- Backs the inside of an aluminium tank's corner beside a boss while the boss is welded.
- Datum: middle of the seat, x across and z up. The tank's inside corner has a radius of 120 mm about x = −17, z = −19. Its flanks fall at 28° toward +x and 57° toward −x.
- The seat is a flat, bare support 270 mm wide. It has two 11 mm holes, 100 mm apart along the tank, for M10 screws from below through 18 mm of metal.
- A separate locating block covers 75 mm to each side of the boss. Backing must go on from there to at least 250 mm from the boss.
- Loads: a clamp pressing with up to 850 N, part of a 250 kg tank, and welding heat.
- Returns up to 200 A from tank to support.
- 120 a year.

This piece is an anvil, a heat sink and a conductor at once, so it is a solid block of 6061-T6. Aluminium carries the current well and won't leave steel marks in the tank.

The top is milled to the tank's corner: the 120 mm radius with its two flanks, across the full 270 mm of the support. The crown stands 101 mm above the seat. At 215 mm long, the block backs the wall to 290 mm from the boss.

Two blind M10 threads, 20 mm deep, face downward. A 35 mm screw enters them by 17 mm, and nothing breaks the surface that the tank lies on. The block is tumbled and left bare, since paint or anodising would stop the current.

The price is weight: 20,400 mm² × 215 mm × 2.7 g/cm³ = 11.8 kg. It stays on the machine, and the mass soaks up heat, so I don't hollow it out.

The model, in build123d:

```python
"""Saddle."""

import math
from typing import NamedTuple
from build123d import *

X, Y, Z = Vector(1, 0, 0), Vector(0, 1, 0), Vector(0, 0, 1)
CUT = Mode.SUBTRACT
SIDES = (-1, 1)
CENTRE = [(0, 0)]
FLIP = Rot(180, 0, 0)
PITCH = {3: 0.5, 4: 0.7, 5: 0.8, 6: 1, 8: 1.25, 10: 1.5, 12: 1.75, 16: 2}
LEAD_IN = 0.5
TAP_RUN_OUT = 3
DRILLED, REAM_STOCK, REAM_RUN_OUT = ("drill", "ream", "tap", "tap through"), 0.2, 1.5


class Cut(NamedTuple):
    """Round machined features at points of a face whose z points out of the metal.
    kind: drill, ream, tap (blind), tap through, pocket, seat (a fit with a lead-in), or face (clears depth above the face).
    fine: the pitch of a fine thread; boss: the diameter that a pocket leaves standing in its middle."""
    kind: str
    face: Location
    d: float
    depth: float
    points: list = CENTRE
    fine: float = 0
    boss: float = 0


def polar(r, degrees):
    return r * math.cos(math.radians(degrees)), r * math.sin(math.radians(degrees))


def grid(dx, dy, x=0, y=0):
    return sorted({(x + i * dx / 2, y + j * dy / 2) for i in SIDES for j in SIDES})


def facing(way, x=0, y=0, z=0):
    """A face through a point that looks along way; its x is the piece's x, or the piece's y if it looks along x."""
    return Plane((x, y, z), x_dir=Y if abs(way.X) > 0.99 else X, z_dir=way).location


def up(z):
    return Pos(0, 0, z)


BOOM_HALF = 135
SADDLE_LONG = 215
SADDLE_POINTS = grid(0, 100)
SADDLE_TOP = [(BOOM_HALF, 36), (-58, 138, 120), (-BOOM_HALF, 20)]  # the inside of the tank's corner
SADDLE_HOLES = Cut("tap", FLIP, 10, 20, SADDLE_POINTS)


def tangents(circles):
    """For each circle of a counter-clockwise outline: where the outline meets it, the middle of its arc, and where it leaves. A negative radius is hollow."""
    normals = []
    for (x0, y0, r0), (x1, y1, r1) in zip(circles, circles[1:] + circles[:1]):
        normals.append(math.degrees(math.atan2(y1 - y0, x1 - x0) - math.acos((r0 - r1) / math.hypot(x1 - x0, y1 - y0))))
    arcs = []
    for k, (x, y, r) in enumerate(circles):
        turn = (normals[k] - normals[k - 1]) % 360 - (360 if r < 0 else 0)
        arcs.append([Vector(x, y) + Vector(*polar(r, normals[k - 1] + turn * share)) for share in (0, 0.5, 1)])
    return arcs


def round_circles(circles):
    """A sketch of arcs and their common tangents."""
    arcs = tangents(circles)
    return upward(Face(Wire([edge for before, arc in zip(arcs[-1:] + arcs, arcs) for edge in (Edge.make_line(before[2], arc[0]), Edge.make_three_point_arc(*arc))])))


def cornered(corners):
    """A sketch through corners (x, y) or (x, y, radius)."""
    sketch = Face(Wire.make_polygon([c[:2] for c in corners]))
    for x, y, r in (c for c in corners if len(c) == 3):
        sketch = sketch.fillet_2d(r, [min(sketch.vertices(), key=lambda v: math.hypot(v.X - x, v.Y - y))])
    return upward(sketch)


def upward(face):
    return face if face.normal_at().Z > 0 else -face


def prism(sketch, z0, z1, at=Pos(), mode=Mode.ADD):
    extrude(at * up(z0) * sketch, z1 - z0, mode=mode)


def removed(cut):
    """The solids that a feature takes away."""
    if cut.kind == "flat":
        return [cut.face * Solid.make_cylinder(1000, 20)]
    if cut.kind == "window":
        return [cut.face * Solid.extrude(round_circles(cut.circles), -Z * cut.depth)]
    r, floor = cut.d / 2, -cut.depth
    wall = [(r, 0), (r, -floor if cut.kind == "face" else floor)]
    if cut.kind == "tap":
        wall += [(r - PITCH[cut.d] / 2, floor), (r - PITCH[cut.d] / 2, floor - TAP_RUN_OUT * PITCH[cut.d])]
    if cut.kind == "ream":
        wall += [(r - REAM_STOCK / 2, floor), (r - REAM_STOCK / 2, floor - REAM_RUN_OUT)]
    if cut.kind == "seat":
        wall[:1] = [(r + LEAD_IN, 0), (r, -LEAD_IN)]
    tool = Solid.revolve(Face(Wire.make_polygon([(x, 0, z) for x, z in [(cut.boss / 2, 0), *wall, (cut.boss / 2, wall[-1][1])]])), 360, Axis.Z)
    return [cut.face * Pos(*point) * tool for point in cut.points]


def machine(cuts):
    """Faces and bores in turn, then all the small holes."""
    small = [cut for cut in cuts if cut.kind in DRILLED]
    for batch in [[cut] for cut in cuts if cut.kind not in DRILLED] + [small] * bool(small):
        add([solid for cut in batch for solid in removed(cut)], mode=CUT, clean=False)


long = SADDLE_LONG
lower = 0
cuts = [SADDLE_HOLES]

with BuildPart() as piece:
    prism(cornered([(-BOOM_HALF, 0), (BOOM_HALF, 0), *[(x, z - lower, *r) for x, z, *r in SADDLE_TOP]]), -long / 2, long / 2, facing(-Y))
    machine(cuts)

result = piece.part
```
